A therapist reads and taps a 15 inch touch screen while standing at a treadmill. The screen needs a support on the level plate below it.

- The screen is 370 × 290 mm, weighs 3.75 kg and has four M4 threads, 10 mm deep, in a 100 × 100 mm square (VESA 100) on its flat back.
- It is tilted 35° from level, facing the user. The centre of its back stands 87 mm above the plate.
- The plate is aluminium, 7.94 mm thick and 140 mm wide. It reaches 90 mm toward the user from below the screen's centre, and 105 mm away from the user.
- The screws go in from below, so a key must get at them from both sides.
- A hand may lean on the middle of the screen with 300 N.
- Indoors, wiped with disinfectant; 60 a year.

One bend does the job. A sloping plate carries the screen, and a short upright leg under its lower part stands on the base plate. Both sides stay open for the key.

The sloping part runs from 65 mm above the screen's centre to 85 mm below it. The lower screws thus lie clear of the bend and its 10 mm inner radius. The leg is then only about 36 mm high. The width of 130 mm takes the 100 mm screw pattern and leaves 5 mm of base plate at each side for the weld.

300 N on the middle of the screen acts 106 mm from the weld: 32 N·m on 130 × 6.35² / 6 = 874 mm³ is 36 MPa. The same push at the top edge would give 86 MPa, about what 5052 bears beside a weld, so that is the limit. 5052-H32 is chosen because it bends and welds well. The part is laser-cut, bent, welded to the base plate and only then powder-coated, together with it.

The model, in build123d:

```python
"""Screen stand. x runs across, z up, and the user stands toward -y.
The middle of the screen's back is at y = -340, z = 25; the base plate's underside is at z = -70."""

from math import radians, sin, tan
from build123d import *

T6 = 6.35
T8 = 7.94
CLEAR = {3: 3.4, 4: 4.5, 5: 5.5, 6: 6.6, 8: 9, 10: 11, 12: 13.5, 16: 17.5}  # ISO 273 medium
CONSOLE_TOP = -70
SCREEN_TILT = 35
SCREEN_AT = (-340, 25)
VESA = [(x, y) for x in (-50, 50) for y in (-50, 50)]  # VESA 100
PX, NX, PY, NY, UP, DOWN = (Vector(v) for v in ((1, 0, 0), (-1, 0, 0), (0, 1, 0), (0, -1, 0), (0, 0, 1), (0, 0, -1)))
CUT = Mode.SUBTRACT


def outline(corners):
    """A face through corners (a, b) or (a, b, radius)."""
    points, ends, edges = [Vector(c[0], c[1]) for c in corners], [], []
    for k, here in enumerate(points):
        r = corners[k][2] if len(corners[k]) > 2 else 0
        back, on = (points[k - 1] - here).normalized(), (points[(k + 1) % len(points)] - here).normalized()
        half = radians(back.get_angle(on)) / 2
        ends.append((here + back * (r / tan(half)), here + on * (r / tan(half))))
        if r:
            edges.append(Edge.make_three_point_arc(ends[k][0], here + (back + on).normalized() * (r / sin(half) - r), ends[k][1]))
    edges += [Edge.make_line(ends[k - 1][1], ends[k][0]) for k in range(len(ends)) if (ends[k - 1][1] - ends[k][0]).length > 1e-5]
    return Face(Wire.combine(edges, 1e-4)[0])


def disc(d, at=(0, 0)):
    return Face(Wire.make_circle(d / 2, Plane((*at, 0))))


def strip(path, t, r=0):
    """The section of a bent sheet about its middle line; r, or a corner's third number, is the inner radius."""
    points, sides = [Vector(p[0], p[1]) for p in path], {1: [], -1: []}
    ways = [(b - a).normalized() for a, b in zip(points, points[1:])]
    for k, here in enumerate(points):
        before, after = ways[max(k - 1, 0)], ways[min(k, len(ways) - 1)]
        mitre, turn = UP.cross(before + after) / (1 + before.dot(after)), before.cross(after).Z
        inner = path[k][2] if len(path[k]) > 2 else r
        for s in sides:
            corner = here + mitre * (s * t / 2)
            sides[s].append((corner.X, corner.Y, 0 if abs(turn) < 1e-9 else inner + t * (s * turn < 0)))
    return outline(sides[-1] + sides[1][::-1])


def slab(sketch, axis, a, b, mode=Mode.ADD, place=Location()):
    """Extrudes a sketch, or several, from a to b along an axis. It is drawn in (y, z) for "X", (x, z) for "Y", (x, y) for "Z"."""
    low, high = sorted((a, b))
    plane = Plane(place * {"X": Plane.YZ.offset(low), "Y": Plane.XZ.offset(-high), "Z": Plane.XY.offset(low)}[axis].location)
    extrude([plane * face for face in (sketch if isinstance(sketch, list) else [sketch])], high - low, dir=plane.z_dir, mode=mode)


def holes(d, places, axis, a, b, place=Location()):
    slab([disc(d, at) for at in places], axis, a, b, CUT, place)


SCREEN = Pos(0, *SCREEN_AT) * Rot(SCREEN_TILT, 0, 0)

on_plate = lambda y: tuple((SCREEN * Pos(0, y, -T6 / 2)).position)[1:]
knee = on_plate(-85)
with BuildPart() as stand:
    slab(strip([on_plate(65), knee, (knee[0], CONSOLE_TOP + T8)], T6, 10), "X", -65, 65)
    holes(CLEAR[4], VESA, "Z", -T6, 0, SCREEN)

result = stand.part
```
